- Keeps a spur pinion from creeping off its keyed motor shaft in a robot's base drive. The shaft points down.
- Datum: the pinion's end face.
- The shaft is 22 mm thick and ends 1 mm inside that face. It has an M6 thread in its centre.
- The pinion's bore is 22 mm, with a 0.5 mm chamfer and a keyway 6 mm wide, which runs out through the end face and reaches 13.8 mm from the axis; its tooth roots lie on a 41 mm circle, and the teeth must stay free.
- A reducer's face lies 9 mm beyond the pinion's end. The screw's head, 10.5 mm across and 3.3 mm high, has to fit in that gap too.
- Straight teeth give no steady end thrust; allow 200 N for weight and shaking.
- Runs in grease.
- Wanted: 1,500 a year.

A plain disc does this. It is 32 mm across, so it overlaps the chamfered bore by 4.5 mm, or 1.9 mm at the keyway's corners, and stays 4.5 mm inside the tooth roots. Because the shaft ends 1 mm short, the disc bears on the pinion and not on the shaft, and so the screw really clamps.

It is 3 mm thick. The screw is tightened to only about 1 kN, five times the thrust, and held by thread locker. The disc then bends over the 6.25 mm between the screw head and the edge of the bore's chamfer: 6,250 N mm on a section modulus of about 50 mm³ gives 125 MPa, which soft DC01 still bears. With the head, it takes 6.3 of the 9 mm, so 2.7 mm stays free before the reducer.

The disc is laser-cut with a 6.6 mm hole. Tumbling takes off burrs that could get into the gears, and zinc plating keeps it clean in store.

The model, in OpenSCAD:

```openscad
// End washer.

$fn = 96;

CLEAR_6 = 6.6;
END_WASHER = [32, 3];  // diameter, thickness
eps = 0.01;

difference() {
    cylinder(d = END_WASHER[0], h = END_WASHER[1]);
    translate([0, 0, -eps])
        cylinder(d = CLEAR_6, h = END_WASHER[1] + 2 * eps);
}
```
